Two opposite legs of a plush spider share one core, which a hand can bend again and again into a pose that stays. Sizes in mm.
- In the middle it is clamped in a groove 2.0 wide, 1.4 deep and 32 long over all. The groove runs 20° forward on both sides of the centre line.
- Right and left are as seen by someone who faces the spider. The hips lie 29 right and 22 left of the centre line. The legs' covers begin 4 and 19 beyond them.
- As delivered, each leg is 61 straight, bends down 36° on radius 26, runs 24 straight, bends 40° on radius 40 and ends 156 from its start, measured along the leg.
- The right leg points 34° forward of sideways and 11° up, its foot leaning 10° forward. The left points 21° forward and level, its foot leaning 2° back.
- The cover's inside tapers from 9.6 to 5.4 across at the foot. Nothing sharp may work through it.
- Each leap puts 35 N mm on the hip; a child should manage the bending.
- 30,000 a year.

Soft round steel wire does it alone: it bends, stays and needs no joints. The diameter lies between two limits. At 1.6 mm, S235 begins to yield at π × 1.6³ / 32 × 235 = 95 N mm, well above the leap's 35, so the pose holds. It gives way fully at about 160 N mm, which is little more than 1 N at the foot.

One length runs from foot to foot, so nothing has to be joined in the clamp. The middle is bent to the groove's V, which stops the wire from turning. Bends at the middle and the hips have a 3 mm radius. Along the legs the wire follows the given radii of 26 and 40 mm.

Each end turns back on itself in a hairpin of 1.6 mm radius, with a 6 mm return, which ends about 5 mm short of the foot. It is 4.8 mm wide over the wire, so it fits the cover, and it meets the cloth with a round bend, not a cut end.

The part in CadQuery (millimetres):

```python
"""Third leg wire, drawn in the spider's frame: x = 0 is the centre line, +x is right for someone who faces the spider, -y is forward and +z is up. The corner of the wire's V lies at (0, -41, 8)."""

import math
import cadquery as cq

LEG_L = 156
KNEE_L = 24
KNEE_R = (26, 40)
POSES = {"reaching": (62, 72, 16), "arched": (39, 74, 15), "drooping": (39, 17, 50), "hooked": (61, 36, 40)}  # thigh, bend above the knee cuff, bend below it
LEGS = {  # (side, pair): pose, x of the hip, hip to sleeve, swing forward, lift, roll, sleeve inside the body
    (1, 0): ("reaching", 20, 10, 69, 15, 8, 14), (1, 1): ("reaching", 20, 14, 48, 15, -5, 18),
    (1, 2): ("hooked", 29, 4, 34, 11, -10, 12), (1, 3): ("arched", 36, 3, -4, 33, -42, 6),
    (-1, 0): ("drooping", 20, 7, 34, -9, -26, 11), (-1, 1): ("hooked", 36, 3, 23, -2, -7, 2),
    (-1, 2): ("hooked", 22, 19, 21, 0, -2, 2), (-1, 3): ("hooked", 35, 6, 29, 10, -47, 3)}
WIRE_D, WIRE_Z, WIRE_Y, WIRE_VEE, WIRE_BEND_R, WIRE_LOOP_R = 1.6, 8, (-73, -57, -41, -25), 20, 3, 1.6


def polar(r, angle):
    return r * math.cos(math.radians(angle)), r * math.sin(math.radians(angle))


def bent(corners, radii):
    """A centre line through the corners, with a bend of its own radius at each inner one."""
    edges, here = [], corners[0]
    for before, corner, after, r in zip(corners, corners[1:], corners[2:], radii):
        come, go = (corner - before).normalized(), (after - corner).normalized()
        cut = r * math.tan(come.getAngle(go) / 2)
        if (corner - come * cut - here).Length > 0.01:
            edges.append(cq.Edge.makeLine(here, corner - come * cut))
        here = corner + go * cut
        edges.append(cq.Edge.makeTangentArc(corner - come * cut, come, here))
    return cq.Wire.assembleEdges([*edges, cq.Edge.makeLine(here, corners[-1])])


def rod(path, d):
    """Round stock along a centre line."""
    start = cq.Plane(origin=path.startPoint(), normal=path.tangentAt(0))
    return cq.Workplane(start).circle(d / 2).sweep(path, isFrenet=True, transition="transformed")


def on_wire(pair, x):
    """A point of a leg wire where it crosses the deck. It lies in a shallow V, so that it can't roll."""
    return cq.Vector(x, WIRE_Y[pair] - abs(x) * math.tan(math.radians(WIRE_VEE)), WIRE_Z)


def turn(axis, angle):
    return cq.Location(cq.Vector(0, 0, 0), cq.Vector(*axis), angle)


def leg_place(leg):
    """Where a leg's sleeve begins, in the spider's frame."""
    (side, pair), (_, hip, start, swing, lift, roll, _) = leg, LEGS[leg]
    return (
        cq.Location(on_wire(pair, side * hip))
        * turn((0, 0, 1), -swing if side > 0 else 180 + swing)
        * turn((0, 1, 0), -lift)
        * turn((1, 0, 0), roll)
        * cq.Location(cq.Vector(start, 0, 0))
    )


def shin_length(pose):
    thigh, *bends = POSES[pose]
    return LEG_L - thigh - KNEE_L - sum(r * math.radians(bend) for r, bend in zip(KNEE_R, bends))


def leg_corners(pose):
    """Root, the two knee bends' corners and the foot of a leg that starts along x and bends toward -z."""
    thigh, above, below = POSES[pose]
    cut = [r * math.tan(math.radians(bend / 2)) for r, bend in zip(KNEE_R, (above, below))]
    corners = [cq.Vector(0, 0, 0)]
    for length, angle in ((thigh + cut[0], 0), (cut[0] + KNEE_L + cut[1], above), (cut[1] + shin_length(pose), above + below)):
        x, z = polar(length, -angle)
        corners.append(corners[-1] + cq.Vector(x, 0, z))
    return corners


def wire_corners(pose):
    """The wire inside a leg, from the first knee bend to the loop that blunts its end, and the radii of its bends."""
    _, above, below, foot = leg_corners(pose)
    way = (foot - below).normalized()
    end = foot - way * 6 - way.cross(cq.Vector(0, WIRE_LOOP_R, 0))
    way = (end - below).normalized()
    aside = way.cross(cq.Vector(0, 2 * WIRE_LOOP_R, 0))
    return [above, below, end, end + aside, end + aside - way * 6], [*KNEE_R, WIRE_LOOP_R, WIRE_LOOP_R]


def wire_line(pair):
    """Corners and bend radii of the wire of one pair of legs, from foot to foot."""
    halves = []
    for side in (-1, 1):
        pose, hip, *_ = LEGS[side, pair]
        corners, radii = wire_corners(pose)
        place = leg_place((side, pair))
        placed = [cq.Vector(*(place * cq.Location(c)).toTuple()[0]) for c in corners]
        halves.append(([on_wire(pair, side * hip), *placed], [WIRE_BEND_R, *radii]))
    (left, left_radii), (right, right_radii) = halves
    return [*left[::-1], on_wire(pair, 0), *right], [*left_radii[::-1], WIRE_BEND_R, *right_radii]


pair = 2

result = rod(bent(*wire_line(pair)), WIRE_D)
```
